The outer legs of a three-phase starting transformer each carry one coil and close the magnetic circuit between an upper and a lower yoke. The yokes are 32 mm high and 54 mm deep, leave a window 119 mm high, and are laid up together with the legs, so their corners can take any matching joint. Clamping bolts in 8 mm insulating sleeves cross the corners 75.5 mm above and below the leg's middle. The coil's former has a bore of 33 × 55 mm. Each turn sees 0.55 V at 50 Hz, and the flux density should not exceed 1.5 T. We need 2,400 legs a year, and there is no money for a lamination die.

Without a lamination die, the leg has to come from plain strips: 0.5 mm electrical steel, sheared to 32 × 151 mm, with one 8.2 mm hole punched 16 mm from an end.

A stack of 32 × 54 mm leaves 0.5 mm all round in the former. Filled to 96% it holds 1,660 mm² of steel, so the flux density is 0.55 / (4.44 × 50 × 0.00166) = 1.5 T.

Strips that all ended at the window would leave one straight gap across the whole section. So each strip is as long as the window plus one yoke, and the stack changes sides: one packet fills the upper corner, the next the lower, and the yoke's strips fill the spaces between. The flux can then pass sideways into the neighbouring packet at each joint, and the bolts lock leg and yoke together. A packet is about 4.5 mm, which means 12 packets to lay instead of 104 single laps. Eight of the packets take nine sheets and four take eight, with the yoke's strips alike in each layer: at 96% fill the 104 sheets stand 54.2 mm high. Nine in every packet would make 56.3 mm, too much for the former's 55 mm.

The model, in CadQuery:

```python
"""Core limb. An outer limb: its packets reach in turn through the corner of the upper and of the lower yoke."""

import cadquery as cq

LIMB = 32
STACK = 54
WINDING_H = 104
PACKER_T = 4
CHEEK_T = 1
CUSHION_SET = 2.5
COIL_H = WINDING_H + 2 * (PACKER_T + CHEEK_T)
WINDOW_H = COIL_H + 2 * CUSHION_SET
PACKET = 4.5  # the laps change sides every eight or nine sheets of 0.5; each limb and yoke is one block
CORE_HOLE = 8.2
YOKE_Z = (WINDOW_H + LIMB) / 2


def cross_holes(d, length, places):
    """Holes along y, about their middles."""
    return cq.Workplane("XZ").pushPoints(places).circle(d / 2).extrude(length / 2, both=True)


PACKET_Y = [(k + 0.5) * PACKET - STACK / 2 for k in range(round(STACK / PACKET))]
LAPS = [(y, (-1) ** k * LIMB / 2) for k, y in enumerate(PACKET_Y)]  # each packet's middle, and its shift along the strip

limb = (
    cq.Workplane("XY")
    .pushPoints([(0, y, shift) for y, shift in LAPS])
    .box(LIMB, PACKET, WINDOW_H + LIMB)
    .cut(cross_holes(CORE_HOLE, STACK, [(0, z) for z in (-YOKE_Z, YOKE_Z)]))
)

result = limb
```
